- Job: the straight body of a three-port pipe fitting for ultra-high vacuum. It carries a flange piece at each end and a branch at mid-length.
- Datum: the tube's axis, at mid-length.
- Ends: each bottoms in a socket 38.3 across. The seats are 57.2 mm either side of the datum, and the bore beyond them is 34.9.
- Heating jackets and a sliding ring of 39.6 bore need 38.1 outside.
- Branch: its foot continues the tube's round form. Seen from the side it is 44 long, centred, and reaches down to the axis with R10 lower corners. Its wall will match the tube's, and the joint is to be flush inside and out.
- Load: 300 N at the branch's end, which at worst puts 17 N m of bending together with 19 N m of twist on a tube end; 1 bar from outside.
- Baked at 450 °C, with nothing that gives off gas.
- 1,500 a year; merchants stock metric tube.

The interfaces leave the wall, the fit and the method to choose. A bore of 34.8 runs almost level into the 34.9 bores at the ends and gives a 1.65 wall. With the branch welded in, 17 N m of bending and 19 N m of twist make about 14 MPa, so strength doesn't call for more.

The material is 304, bare, which bakes without giving off coating or grease. Metric stock has no 38.1 size, so annealed seamless 40 x 3 is bored and turned, then faced to 114.4, the distance between the seats.

The notch is milled straight across the tube, 44.1 long. That leaves 0.05 at each end of the branch's foot: enough to drop it in, and small enough to weld without filler. The cut stops at the axis. The lower half of the tube stays whole there and joins both ends, but can't keep them in line by itself: the seam shrinks on one side only and would bow the tube. An expanding mandrel in the bore keeps it straight during welding and backs the seam. An end mill of up to 20 mm can leave the R10 corners.

The model, in build123d:

```python
"""Run tube."""

from build123d import *

CENTRE_TO_FACE = 62.5
TUBE_D = 38.1
TUBE_WALL = 1.65
COLLAR_H = 22  # half the length of the branch's foot, along the tube
SEAM_CORNER_R = 10
SEAM_GAP = 0.05  # at each end of the run's notch
SEAT_DEPTH = 5.3
TUBE_BORE = TUBE_D - 2 * TUBE_WALL
TUBE_END = CENTRE_TO_FACE - SEAT_DEPTH


def seam_outline(gap=0):
    """The branch's share of the body, seen across both axes: a U that reaches down to the run's axis."""
    with BuildSketch() as outline:
        Rectangle(2 * (COLLAR_H + gap), CENTRE_TO_FACE, align=(Align.CENTER, Align.MIN))
        fillet(outline.vertices().group_by(Axis.Y)[0], SEAM_CORNER_R)
    return outline.sketch


with BuildPart() as tube:
    with BuildSketch(Plane.YZ):
        Circle(TUBE_D / 2)
        Circle(TUBE_BORE / 2, mode=Mode.SUBTRACT)
    extrude(amount=TUBE_END, both=True)
    # The notch that seats the branch
    extrude(seam_outline(SEAM_GAP), amount=TUBE_D, both=True, mode=Mode.SUBTRACT)

result = tube.part
```
